People will lift a 2.9 kg motor by its 7 mm cable, and this part is the lower half of the grip that keeps the pull off the solder joints. Measured back from the front edge of the motor's rear cover and up from its top, the cable's axis runs forward at 4.8 mm height, and a screwed-down outlet brings two ribs from above, 1.2 mm thick at 2.1 and 5.1 mm back, with hollows that peak at 7.5 mm and horns down to 5.4 mm. Below is a notch 14.2 mm wide at the edge that narrows by 3° a side, with a rubber seal in it at -1.8 mm and more rubber from 7.2 mm back; the outlet is 23 mm wide inside, the inner face of its front wall lies 0.2 mm back, its screws stand at 11.5 mm to each side and 8.5 mm back in pockets up to 9.4 mm wide outside, and 30,000 are needed a year.

The grip has to hold about 28 N on a round sheath. Two ribs stand straight under the outlet's two, with hollows whose lowest point is at 2.1 mm. Together they close to 5.4 mm, which presses 0.8 mm into the sheath from each side. Their horns stop at 4.2 mm, 1.2 mm short of the upper ones, so the ribs meet the sheath before they meet each other. Edges rounded to 0.3 mm keep them from cutting it.

The ribs stand on a plate 21 mm wide and 1.3 mm thick, which bridges the notch and at its front rests 3.4 mm on each side. Its rear corners are cut away round the screw pockets. A keel 13.1 mm wide and 1.6 mm deep stiffens the plate and finds the notch. The cable pulls forward, where the notch widens, so it is the outlet's front wall that holds the clamp: the plate's front edge meets it after 0.2 mm. So the clamp needs no screw of its own.

Glass-filled PBT gives the stiffness. The mould parts at the plate's underside.

The model, in build123d:

```python
"""Cord clamp. The lower jaws, on a plate that bridges the bracket's notch; its keel stiffens it and finds the notch."""

import math
from build123d import *

FLANGE_CORE_DRAFT = 3
LEAD_IN, EDGE = 0.5, 0.3
MOULD_DRAFT = 1
LEAD_NOTCH_WIDTH = 14.2
FOOT_CORNER_R = 1
HOOD_REAR = 17
HOOD_WALL = 1.4
NOSE_HEIGHT = 4.8
OUTLET_SCREW_SPAN = 23
OUTLET_SCREW_Y = 8.5
SCREW_POCKET = 6.6
JAW_YS, JAW_WALL, JAW_GAP, JAW_R = (2.1, 5.1), 1.2, 5.4, 4.5  # two pairs of hollow jaws, which the outlet's screws draw 0.8 into the sheath from each side
JAW_WIDTH, JAW_PLAY = 12, 1.2  # their horns stay so far apart
CLAMP_WIDTH, CLAMP_FRONT, CLAMP_REAR, CLAMP_PLATE, CLAMP_KEEL, CLAMP_PLAY = 21, 0.4, 6.6, 1.3, 1.6, 0.2


def slope(degrees):
    return math.tan(math.radians(degrees))


def level(z):
    return Plane.XY.offset(z)


def drafted(sketch, to, angle, edge_r=0):
    """A level sketch extruded to the height given, with its sides leaning in by the draft angle and its far edge rounded."""
    bodies = []
    for face in sketch.faces():
        base = Plane(face.center(), z_dir=(0, 0, to - face.center().Z))
        with BuildPart() as body:
            extrude(face, amount=abs(to - base.origin.Z), dir=base.z_dir)
            draft(body.faces().filter_by(Plane.XY, reverse=True), base, angle)
            if edge_r:
                fillet(body.edges().filter_by_position(Axis.Z, to - 0.01, to + 0.01), edge_r)
        bodies.append(body.part)
    return bodies


OUTLET_SCREWS = [(side * OUTLET_SCREW_SPAN / 2, OUTLET_SCREW_Y) for side in (-1, 1)]


def plan(z, width, front, rear, corner_r):
    """A rounded rectangle on the outlet's middle line."""
    with BuildSketch(level(z)) as outline:
        with Locations((0, (front + rear) / 2)):
            RectangleRounded(width, rear - front, corner_r)
    return outline.sketch


def jaws(root, way, width):
    """Two ribs across the sheath, hollowed for it; way: 1 if they rise from the root, -1 if they hang."""
    with BuildSketch(level(root)) as ribs:
        with Locations(*[(0, y) for y in JAW_YS]):
            Rectangle(width, JAW_WALL)
    with BuildPart() as pair:
        add(drafted(ribs.sketch, NOSE_HEIGHT - way * JAW_PLAY / 2, MOULD_DRAFT))
        with Locations((0, 0, NOSE_HEIGHT + way * (JAW_R - JAW_GAP / 2))):
            Cylinder(JAW_R, 2 * HOOD_REAR, rotation=(90, 0, 0), mode=Mode.SUBTRACT)
        fillet(pair.edges().filter_by(GeomType.ELLIPSE), EDGE)  # so that they don't cut the sheath
    return pair.part


keel_width = LEAD_NOTCH_WIDTH - 2 * (CLAMP_REAR * slope(FLANGE_CORE_DRAFT) + CLAMP_PLAY)
with BuildSketch() as plate:
    add(plan(0, CLAMP_WIDTH, CLAMP_FRONT, CLAMP_REAR, EDGE))
    with Locations(*OUTLET_SCREWS):
        Circle(SCREW_POCKET / 2 + HOOD_WALL + CLAMP_PLAY, mode=Mode.SUBTRACT)
with BuildPart() as clamp:
    add(drafted(plan(0, keel_width, CLAMP_FRONT, CLAMP_REAR, FOOT_CORNER_R), -CLAMP_KEEL, MOULD_DRAFT, LEAD_IN))
    add(drafted(plate.sketch, CLAMP_PLATE, MOULD_DRAFT))
    add(jaws(CLAMP_PLATE, 1, JAW_WIDTH))
    deck = clamp.faces().filter_by(Plane.XY).filter_by_position(Axis.Z, CLAMP_PLATE - 0.01, CLAMP_PLATE + 0.01)[0]
    fillet([edge for root in deck.inner_wires() for edge in root.edges()], EDGE)

result = clamp.part
```
